- One of two fixed posts that guide a lifting plate up and down under a vehicle's bridge plate.
- Datum: post axis, and the bridge's underside as z 0, with z downward.
- Bridge: 8 mm thick, with a 14 mm hole. An M8 screw and a 4 mm washer clamp from above; the screw is 20 mm long.
- Sliding bush: bronze, 20.12 mm bore, 45 mm long. Its upper end travels between z 27 and z 2.
- Load: springs push the plate up with as much as 1,040 N, while the crank holds it 36 mm off the springs' centre. Each post takes half of that moment, 19 N m.
- Motion: 25 mm, a few times a shift; little grease, some dust.
- Quantity: 400 a year.

A bronze bush with little grease wants a hard, smooth partner. Ground and hardened 20 mm shafting is bought with that surface, so only the ends need work.

The length of 74 mm follows from the travel. At its lowest the bush ends at z 72, and the post still passes it by 2 mm, so the whole bush stays in use.

Above the bush the moment is constant. With the 8 mm thread taken out of the section, 18,700 / 765 = 24 MPa.

The upper end is turned to a spigot, 13.97 mm in diameter and 7 mm long. It centres in the 14 mm hole and ends 1 mm short of the bridge's top, so the washer presses the bridge against the 20 mm shoulder. Inside its lead-in the shoulder's seat is 19 mm in diameter. To keep it from lifting at its edge, the screw needs at least 18,700 × 130 / 475 = 5.1 kN of preload. The M8 thread is 20 mm deep. Both ends have 0.5 mm lead-ins, and the ground surface is left uncoated.

The part in FreeCAD (millimetres):

```python
"""Lift post. Here z runs up from its lower end; the bridge's underside is at z = 74."""

import FreeCAD as App
import Part
from FreeCAD import Vector

PITCH = {3: 0.5, 4: 0.7, 5: 0.8, 6: 1, 8: 1.25, 10: 1.5}
TAP_DRILL = {3: 2.5, 4: 3.3, 5: 4.2, 6: 5, 8: 6.8, 10: 8.5}
LEAD_IN = 0.5
END_THREAD = 20
LIFT_POST = [(20, 74), (13.97, 7)], []


def boss(z, diameter, height, points=((0, 0),)):
    return [Part.makeCylinder(diameter / 2, height, Vector(x, y, z)) for x, y in points]


def tapped(shape, z, size, points, depth):
    """Blind threads, drilled three pitches deeper."""
    threads = boss(z - depth, size, depth, points)
    drills = boss(z - depth - 3 * PITCH[size], TAP_DRILL[size], 3 * PITCH[size], points)
    for tool in threads + drills:
        shape = shape.cut(tool)
    return shape


def spun(corners):
    """A revolve of corners (radius, height) about the z axis."""
    points = [Vector(r, 0, z) for r, z in corners]
    profile = Part.Face(Part.makePolygon(points + points[:1]))
    return profile.revolve(Vector(0, 0, 0), Vector(0, 0, 1), 360)


def stepped(steps, out=1):
    """The line (radius, z) of turned steps, outside (1) or in a bore (-1), with lead-ins at ends and shoulders but none at grooves."""
    line, z = [], 0
    for k, (diameter, length) in enumerate(steps):
        r = diameter / 2
        free = [not 0 <= n < len(steps) or (out * (diameter - steps[n][0]) > 3.5 and steps[n][1] > 2.5) for n in (k - 1, k + 1)]
        line += [(r - out * LEAD_IN, z), (r, z + LEAD_IN)] if free[0] else [(r, z)]
        z += length
        line += [(r, z - LEAD_IN), (r - out * LEAD_IN, z)] if free[1] else [(r, z)]
    return line


def turned(outside, bore):
    line = stepped(outside)
    return spun(line + (stepped(bore, -1)[::-1] if bore else [(0, line[-1][1]), (0, 0)]))


def length_of(steps):
    return sum(length for _, length in steps[0])


steps = LIFT_POST

post = turned(*steps)
post = tapped(post, length_of(steps), 8, [(0, 0)], END_THREAD)

result = post
Part.show(result)
```
